On the flat side of a servo motor, a hood must cover the wire entry and anchor the power lead. The flat is z = 0; the origin lies midway between four M3 threads at x = ±12, y = ±11.5 mm. A slot of 13 x 9 mm for the wires is centred at y = 8.5, and an earth lug's screw stands at (9.2, 2), with its wire looping to the other side. The 10.5 mm lead runs 6 mm above the flat and leaves toward -y, in a 12.2 mm rubber gland in one piece with a gasket that works at 0.8 mm. A crimped clamp lies at y = -7.3 to -3.3; its ears, 16 mm across and 2.4 mm thick, must take pull and twist. The hood must be earthed and sealed to IP65, and stay under 15 mm high. Yearly need: 30,000.

The hood is die-cast in A380: it must conduct to earth and hold a tugged lead, and the die can form every pocket. The lead's passage is a U open toward the motor, so all inner shapes draw out one way and no slide is needed. The screw holes are cast with taper, from 3.2 to 4 mm, and nothing is machined.

The base is 31 x 30 mm, and the hood rises to 13 mm. Scallops let the screws sit low, at 6.5 mm, so M3 x 10 screws reach 3.5 mm into the housing. Four feet stop at the flat and set the gasket's 0.8 mm. The screws earth the hood through their seats, which must be kept free of paint.

A cross slot 4.2 mm long traps the clamp's ears against pull, and its roof against twist. A pocket across the middle, 25.4 mm wide, clears the lug and the earth wire's loop.

The passage squeezes the gland by 0.2 mm. Above it only 1 mm of metal remains, the thinnest part of the roof.

The part in CadQuery (millimetres):

```python
"""Power outlet."""

import cadquery as cq

FRAME = 80
HALF = FRAME / 2
LEAD_IN = 0.5
CAST_R = 0.8
CLEAR = {2: 2.4, 2.5: 2.9, 3: 3.4, 4: 4.3}
OUTLET_W = 31
OUTLET_L = 30
OUTLET_H = 13
OUTLET_BASE = 6.5
OUTLET_R = 3.5
OUTLET_TOP_W, OUTLET_TOP_L, OUTLET_DRAFT, SCALLOP_DRAFT = 21, 23.5, 1.5, 12
OUTLET_SCREW_X, OUTLET_SCREW_Y = 24, 23
OUTLET_ROOM_W, OUTLET_WALL, OUTLET_STOP_D = 12.8, 2, 4.8
PAD_GAP = 0.8
POWER_D = 10.5
POWER_HEIGHT = 6
GLAND_D = 12.2
GLAND_L = 6
SQUEEZE = 0.2
POWER_CLAMP_AT = -7.3
EARTH_AT = (9.2, 2)
SIDE_POCKET_W, SIDE_POCKET_L = 25.4, 7.6
CLAMP_W, CLAMP_T, CLAMP_BITE, CLAMP_PLAY, EAR_T, EAR_H = 4, 0.5, 0.4, 0.2, 2.4, 2.7


def rounded_rect(width, length, radius):
    return cq.Sketch().rect(width, length).vertices().fillet(radius)


POWER_JACKET_END = POWER_CLAMP_AT + CLAMP_W + 0.5


def clamp_diameter(lead_d):
    return lead_d + 2 * (CLAMP_T - CLAMP_BITE)


def gland(width, y, length):
    """The U round the power lead, standing on the housing at y and running to the rear."""
    r = width / 2
    return (
        cq.Workplane("XZ", origin=(0, y, 0))
        .moveTo(-r, POWER_HEIGHT)
        .lineTo(-r - 0.3, 0)
        .lineTo(r + 0.3, 0)
        .lineTo(r, POWER_HEIGHT)
        .threePointArc((0, POWER_HEIGHT + r), (-r, POWER_HEIGHT))
        .close()
        .extrude(-length)
    )


def outlet_room():
    """What the die's core forms: the notch for the gland, the clamp's slot, the wire channel and two side pockets."""
    front, rear, roof = -OUTLET_L / 2, OUTLET_L / 2 - 3, OUTLET_H - OUTLET_WALL
    clamp_d, ear_top = clamp_diameter(POWER_D), POWER_HEIGHT + EAR_T / 2 + CLAMP_PLAY
    side_pockets = (
        cq.Workplane("XY", origin=(0, EARTH_AT[1] + 0.3, 0))
        .placeSketch(rounded_rect(SIDE_POCKET_W, SIDE_POCKET_L, 2))
        .extrude(OUTLET_BASE + 1, taper=4)
        .faces(">Z")
        .edges()
        .fillet(CAST_R)
    )
    clamp_slot = (
        cq.Workplane("XY", origin=(0, POWER_CLAMP_AT + CLAMP_W / 2, ear_top))
        .workplane(invert=True)
        .placeSketch(rounded_rect(clamp_d + 2 * (EAR_H + CLAMP_PLAY), CLAMP_W + CLAMP_PLAY, 0.5))
        .extrude(ear_top, taper=-3)
    )
    channel_sides = (
        cq.Workplane("XY")
        .placeSketch(rounded_rect(OUTLET_ROOM_W, OUTLET_L - 6, 2))
        .extrude(OUTLET_H, taper=3)
    )
    return (
        cq.Workplane("YZ")
        .polyline([(front + GLAND_L - 1, 0), (rear, 0), (rear - 0.4, OUTLET_BASE),
                   (front + OUTLET_TOP_L - 0.8, roof), (front + GLAND_L - 1, roof)])
        .close()
        .extrude(HALF, both=True)
        .edges("|X")
        .edges(cq.selectors.BoxSelector((-1, 0, OUTLET_BASE - 1), (1, rear, roof + 1)))
        .fillet(2)
        .intersect(channel_sides)
        .union(gland(GLAND_D - SQUEEZE, front - 1, GLAND_L + 1))
        .union(gland(clamp_d + 2 * CLAMP_PLAY, front, POWER_JACKET_END + LEAD_IN - front))
        .union(side_pockets)
        .union(clamp_slot)
    )


def outlet_body():
    """A low base, and a hood that slopes to both sides and to the rear, scalloped for four screws."""
    front, w, top = -OUTLET_L / 2, OUTLET_W / 2, OUTLET_TOP_W / 2
    rear_slope = (
        cq.Workplane("YZ")
        .polyline([(1 - front, OUTLET_BASE), (1 - front, OUTLET_H + 1), (front + OUTLET_TOP_L - 1, OUTLET_H + 1)])
        .close()
        .extrude(OUTLET_W, both=True)
    )
    hood = (
        cq.Workplane("XZ")
        .polyline([(-w - 1, 0), (w + 1, 0), (w + 1, OUTLET_BASE - 2), (top, OUTLET_H), (-top, OUTLET_H),
                   (-w - 1, OUTLET_BASE - 2)])
        .close()
        .extrude(OUTLET_L, both=True)
        .edges("|Y and >Z")
        .fillet(0.8)
        .cut(rear_slope)
    )
    scallop = (
        cq.Workplane("XY", origin=(0, 0, OUTLET_BASE))
        .placeSketch(rounded_rect(12.8, 12.8, 3.4))
        .extrude(OUTLET_H, taper=-SCALLOP_DRAFT)
        .val()
    )
    scallops = (
        cq.Workplane("XY")
        .rarray(OUTLET_SCREW_X + 6, OUTLET_SCREW_Y + 6, 2, 2)
        .eachpoint(lambda loc: scallop.moved(loc))
    )
    return (
        cq.Workplane("XY", origin=(0, 0, PAD_GAP))
        .placeSketch(rounded_rect(OUTLET_W, OUTLET_L, OUTLET_R))
        .extrude(OUTLET_H, taper=OUTLET_DRAFT)
        .intersect(hood)
        .cut(scallops)
    )


def outlet_holes():
    hole = cq.Solid.makeCone(CLEAR[3] / 2 - 0.1, CLEAR[3] / 2 + 0.3, OUTLET_BASE)
    return (
        cq.Workplane("XY")
        .rarray(OUTLET_SCREW_X, OUTLET_SCREW_Y, 2, 2)
        .eachpoint(lambda loc: hole.moved(loc))
    )


# Four feet stop the screws at the gasket's working thickness
feet = (
    cq.Workplane("XY", origin=(0, 0, PAD_GAP))
    .workplane(invert=True)
    .rarray(OUTLET_SCREW_X, OUTLET_SCREW_Y, 2, 2)
    .circle(OUTLET_STOP_D / 2 + 0.3)
    .extrude(PAD_GAP, taper=10)
)

result = outlet_body().cut(outlet_room()).union(feet).cut(outlet_holes())
```
